- Hangs a motor unit under a machine's deck plate and lets it move to tension a belt.
- Datum: the unit's shaft axis at mid-adjustment.
- The deck plate's underside is 51.3 mm above the axis. M4 screws come down through it, 14 mm to each side of the axis.
- The unit has a flat 56 mm square face with M4 threads on a 44 mm square. It needs 3 mm of adjustment up and down.
- A bearing of 22 mm outside diameter ends flush with that face and must not come out. Its turning inner ring is 12.5 mm across and must stay free.
- Loads: the belt pulls 100 N upward, 18 mm to one side of the bracket's middle plane. The unit, 1.4 kg, hangs 80 mm to the other side.
- 100 needed a year.

Belt and weight twist the joint the same way: 100 N x 18 mm + 14 N x 80 mm = 2.9 N m. A flat plate on edge takes that. I mill it from 6061, 8 mm thick, 60 mm wide and 85.3 mm high, then tumble and anodise it.

Two M4 threads in its top edge take the deck's screws. With 4 mm from screw to edge, the 2.9 N m puts about 360 N on each, which M4 carries easily. At the upper slots the section is 51 x 8 mm and sees 5 MPa.

Four upright slots, 4.5 x 10.5 mm, give the 6 mm of adjustment. A central slot, 16 x 22 mm, passes the shaft. Its width does a second job: it clears the inner ring by 1.75 mm a side and overlaps the outer ring by 3 mm a side, so the bearing stays in at every setting without a separate cover.

The part in FreeCAD (millimetres):

```python
"""Y motor bracket. The drive housing slides on it to tension the belt; the slot's sides keep the bearings in.

Drawn where it stands in the machine, whose rear lies toward +y: at mid-adjustment the shaft axis runs along x through y = 512, z = 92.2, and the housing's face lies at x = 364.
"""

import FreeCAD as App
import Part
from FreeCAD import Vector

RIGHT, DOWN = Vector(1, 0, 0), Vector(0, 0, -1)
THREAD_PITCH = {2: 0.4, 2.5: 0.45, 3: 0.5, 4: 0.7, 5: 0.8, 6: 1, 8: 1.25, 10: 1.5}
CLEARANCE = {2: 2.4, 2.5: 2.9, 3: 3.4, 4: 4.5, 5: 5.5, 6: 6.6, 8: 9, 10: 11}


def row(middle, pitch, count):
    return [middle + pitch * (k - (count - 1) / 2) for k in range(count)]


def grid(xs, ys, zs):
    """Every point that the given coordinates make."""
    xs, ys, zs = (v if isinstance(v, (list, tuple)) else [v] for v in (xs, ys, zs))
    return [Vector(x, y, z) for x in xs for y in ys for z in zs]


DECK = 155
SKIN = 1.5
PLATE = 10
SKIN_Z = DECK - SKIN
SUBPLATE_Z = SKIN_Z - PLATE
Y_MOTOR_Y = 512
Y_MOTOR_Z = 92.2
MOTOR_PLATE = 8
Y_PLATE_X = 364
Y_SLIDE = 6
Y_BRACKET_SCREWS = grid(Y_PLATE_X + MOTOR_PLATE / 2, row(Y_MOTOR_Y, 28, 2), SUBPLATE_Z + 5.5)
Y_HOUSING_SCREWS = grid(Y_PLATE_X + MOTOR_PLATE, row(Y_MOTOR_Y, 44, 2), row(Y_MOTOR_Z, 44, 2))  # a spanner reaches them from the rear


def tapped(m, at, way, depth, start=0.0):
    """A thread at its major diameter; a blind one has its core hole two pitches deeper."""
    tools = []
    for p in at:
        mouth = p + way * start
        thread = Part.makeCylinder(m / 2, depth, mouth, way)
        core = Part.makeCylinder(round(m - THREAD_PITCH[m], 1) / 2, depth + 2 * THREAD_PITCH[m], mouth, way)
        tools.append(thread.fuse(core))
    return tools


def slot(y, z, width, length):
    """An upright slot through the plate, of the given overall length."""
    r = width / 2
    h = length / 2 - r
    x = Y_PLATE_X
    a, b = Vector(x, y + r, z - h), Vector(x, y + r, z + h)
    c, d = Vector(x, y - r, z + h), Vector(x, y - r, z - h)
    outline = Part.Wire([
        Part.LineSegment(a, b).toShape(),
        Part.Arc(b, Vector(x, y, z + h + r), c).toShape(),
        Part.LineSegment(c, d).toShape(),
        Part.Arc(d, Vector(x, y, z - h - r), a).toShape(),
    ])
    return Part.Face(outline).extrude(RIGHT * MOTOR_PLATE)


bottom = Y_MOTOR_Z - 34
bracket = Part.makeBox(MOTOR_PLATE, 60, SUBPLATE_Z - bottom, Vector(Y_PLATE_X, Y_MOTOR_Y - 60 / 2, bottom))
cuts = [slot(Y_MOTOR_Y, Y_MOTOR_Z, 16, 16 + Y_SLIDE)]
cuts += [slot(p.y, p.z, CLEARANCE[4], CLEARANCE[4] + Y_SLIDE) for p in Y_HOUSING_SCREWS]
cuts += tapped(4, Y_BRACKET_SCREWS, DOWN, 16 - 5.5 + 1.5 * THREAD_PITCH[4], 5.5)

result = bracket.cut(cuts).removeSplitter()
Part.show(result)
```
